- Gives the lock of a console's double doors something to catch on, in the middle of a doorway without a centre post.
- Datum: the console's outer front face, y to the rear; heights from the floor.
- Front: 1.9 mm steel, with a doorway from z = 146 to 880.
- Doors: they fill the doorway to y = 18 when shut.
- Lock: its spindle is 50 mm left of the middle, at z = 510. Its cam reaches 62 mm, and its front face turns at y = 50.
- Room: a floor at z = 99, a drawer's housing at z = 921, and a channel from y = 65 near the floor.
- Someone may tug the locked doors with 200 N.
- 150 a year.

The cam pulls forward, so a strip set on edge is stiffest where it counts. It is 4.76 mm S235 plate and 30 mm deep, from y = 20 to 50. Over the 740 mm between its ends, 200 N gives 200 x 740 / 4 / 714 = 52 MPa and about 0.75 mm of bend.

The front edge clears the shut doors by 2 mm. The rear edge is where the cam turns, and the cam reaches 12 mm past the middle, so it bears across the plate's full thickness.

At each end the plate steps forward to the inside of the console's front. These steps start 3 mm beyond the doorway and are 25 mm high, which gives a weld on either side out of sight.

One laser-cut piece does all this with no bend. It is welded in and coated with the console.

The model, in CadQuery:

```python
"""Mullion. Welded behind the doorway, above and below it.."""

import cadquery as cq

SHEET = 1.9
PLATE_5 = 4.76

DOORS_Z = (146, 880)
MULLION_Y = (20, 50)

(front, back), (low, high) = MULLION_Y, DOORS_Z

result = (
    cq.Workplane("YZ")
    .polyline([
        (SHEET, low - 28),
        (back, low - 28),
        (back, high + 28),
        (SHEET, high + 28),
        (SHEET, high + 3),
        (front, high + 3),
        (front, low - 3),
        (SHEET, low - 3),
    ])
    .close()
    .extrude(PLATE_5 / 2, both=True)
    .edges("|X").filter(lambda e: abs(e.Center().y - front) < 0.01).fillet(3)
    .edges("|X and >Y").fillet(10)
)
```
